The right-hand finger of a gripper holds finished parts by a 16 mm shank and must not mark them. Datum: the jaw's top face, and the gripper's centre with the jaws closed.

The shank's axis is 65 mm up and runs across the jaw. A 24 mm collar sits against one side of the finger. The part should be gripped with the jaw 3.5 mm short of closed, to leave travel for bending. The jaw's top is 18 mm wide.

Two steel bushes join finger and jaw. The one at 25.5 mm has a flange 13 mm wide and 3 mm high on the jaw, then a plain 10 mm pilot up to 5 mm and an M10 x 1.25 thread from there up to 21 mm; a 10 mm screw head comes down onto it from above. The one at 45.5 mm is 10 mm thick, and the underside of its 13 mm flange is at 9.5 mm.

Grip force is up to 440 N at 8 bar. Room air, dry or humid. 1,500 a year.

PA6 is soft enough for a finished shank, and milling from plate lets the shape follow the customer's part. The finger is 18 mm thick, like the jaw, and 75.5 mm long.

The seat is a 16 mm arc whose centre lies 3.6 mm in front of the gripping face. With that face 0.1 mm off centre when closed, the seats form a true circle at 3.5 mm of opening. A 25 mm step, 3 mm deep, takes the collar with 0.5 mm of play all round. Its corner radius is 0.3 mm at most, which leaves the floor flat to 24.4 mm across, so a square edge seats too. A 24 mm step would have no play, and a 2 mm radius in its corner would stop the collar 2 mm off the floor or keep the seat off the shank. The left finger mirrors this one and needs the same step.

The inner screw's head needs a 10.5 mm way, which cuts a groove down the back of the 15.5 mm shank. The weakest section is 31 mm up: 440 N x 34 mm = 15 N m, or about 36 MPa. That is close enough to moist polyamide's strength to need a test.

The foot runs out to 54.5 mm under a 25 degree slope and holds both bushes. The threaded one resists the lift from gripping.

The model, in build123d:

```python
"""Right finger. The origin lies in the plane of the gripping face, at the level of the foot."""

from math import radians, tan
from build123d import *

M10_FINE = (10, 1.25, 8.8)
DRILL_POINT = 140
LEAD_IN = 0.3
SEAT_D = 10
JAW_INNER_X = 0.5
FINGER_HOLE_X = 25
FINGER_PITCH = 20
FINGER_T, FINGER_L, FINGER_FACE_X = 18, 75.5, 0.1
FINGER_FOOT_X, FINGER_FOOT_H, FOOT_SLOPE, ROOT_R = 54.5, 15, 25, 5
SHANK_IN, SHANK_OUT, KNEE_Z, TIP_TAPER, TIP_R = 11, 26.5, 44.5, 30, 1.5
THROAT_Z, THROAT_R = 31, 24
GRIP_Z, GRIP_D, GRIP_BEVEL = 65, 16, 0.5  # for a 16 mm shank with a 24 mm collar
COLLAR_D, COLLAR_DEPTH, COLLAR_R = 25, 3, 0.3  # the step: 0.5 of play all round, and a corner that clears the collar's square edge
GRIP_RESERVE = 3.5  # stroke left when the seats touch; at 330 N a finger bends 1.1 mm dry and 2 mm moist
GRIP_X = -GRIP_RESERVE - FINGER_FACE_X
FINGER_BORE_D = 10.5
FINGER_SCREW_XS = [JAW_INNER_X + FINGER_HOLE_X - FINGER_FACE_X + k * FINGER_PITCH for k in (0, 1)]
FLANGE_D = 13
FLANGE_H = 1.5
FLANGE_PLAY = 0.2
LONG_BUSH_H = 21
SHORT_BUSH_H = 11
BUSH_PROUD = 0.5
LONG_FLANGE_H = 3


def facing(point, outward):
    """A place on a face, with Z pointing out of the metal."""
    return Location(Plane(origin=point, z_dir=outward))


def hole(*steps, lead=LEAD_IN, point=True, behind=0):
    """What a stepped hole takes away, down from z = 0; steps are (diameter, depth), and the last ends in the drill's point."""
    radius = steps[0][0] / 2
    corners, top = [(0, behind)] + [(radius + lead, behind)] * bool(lead), -lead or behind
    for d, depth in steps:
        corners += [(d / 2, top), (d / 2, -depth)]
        top = -depth
    corners.append((0, top - point * d / 2 / tan(radians(DRILL_POINT / 2))))
    with BuildPart() as cutter:
        with BuildSketch(Plane.XZ):
            Polygon(*reversed(corners), align=None)
        revolve(axis=Axis.Z)
    return cutter.part


def finger_outline():
    root_z = FINGER_FOOT_H + (FINGER_FOOT_X - SHANK_OUT) * tan(radians(FOOT_SLOPE))
    tip_x = SHANK_OUT - (FINGER_L - KNEE_Z) * tan(radians(TIP_TAPER))
    nose_z = THROAT_Z + (THROAT_R**2 - (THROAT_R - SHANK_IN) ** 2) ** 0.5
    with BuildSketch() as outline:
        with BuildLine():
            Polyline((SHANK_IN, THROAT_Z), (SHANK_IN, 0), (FINGER_FOOT_X, 0), (FINGER_FOOT_X, FINGER_FOOT_H),
                     (SHANK_OUT, root_z), (SHANK_OUT, KNEE_Z), (tip_x, FINGER_L), (0, FINGER_L), (0, nose_z))
            RadiusArc((0, nose_z), (SHANK_IN, THROAT_Z), THROAT_R)
        make_face()
        fillet(outline.vertices().sort_by_distance((SHANK_OUT, root_z, 0))[0], ROOT_R)
        fillet(outline.vertices().sort_by_distance((0, FINGER_L, 0))[0], TIP_R)
        with Locations((GRIP_X, GRIP_Z)):
            Circle(GRIP_D / 2, mode=Mode.SUBTRACT)
    return outline.sketch


with BuildPart() as finger:
    extrude(Plane.XZ * finger_outline(), amount=FINGER_T / 2, both=True)
    # the step takes the workpiece's collar
    with BuildPart(mode=Mode.SUBTRACT) as collar:
        with BuildSketch(Plane.XZ.offset(-FINGER_T / 2)):
            with Locations((GRIP_X, GRIP_Z)):
                Circle(COLLAR_D / 2)
        extrude(amount=COLLAR_DEPTH)
        fillet(collar.edges().group_by(Axis.Y)[0], COLLAR_R)
    with Locations(facing((GRIP_X, FINGER_T / 2 - COLLAR_DEPTH, GRIP_Z), (0, 1, 0))):
        add(hole((GRIP_D, 2 * GRIP_BEVEL), lead=GRIP_BEVEL, point=False), mode=Mode.SUBTRACT)
    # recess, bored pilot and thread for the long bush, and the way for its screw's head
    inner, outer = FINGER_SCREW_XS
    with Locations(facing((inner, 0, 0), (0, 0, -1))):
        add(hole((FLANGE_D + FLANGE_PLAY, LONG_FLANGE_H), lead=0, point=False), mode=Mode.SUBTRACT)
    with Locations(facing((inner, 0, LONG_FLANGE_H), (0, 0, -1))):
        add(hole((M10_FINE[0], LONG_BUSH_H - LONG_FLANGE_H), point=False), mode=Mode.SUBTRACT)
    with Locations((inner, 0, LONG_BUSH_H - BUSH_PROUD)):
        Cylinder(FINGER_BORE_D / 2, FINGER_L, align=(Align.CENTER, Align.CENTER, Align.MIN), mode=Mode.SUBTRACT)
    # bore and counterbore for the short bush
    with Locations((outer, 0, SHORT_BUSH_H - FLANGE_H)):
        add(hole((SEAT_D, SHORT_BUSH_H), point=False), mode=Mode.SUBTRACT)
        Cylinder((FLANGE_D + FLANGE_PLAY) / 2, FINGER_L, align=(Align.CENTER, Align.CENTER, Align.MIN), mode=Mode.SUBTRACT)

result = finger.part
```
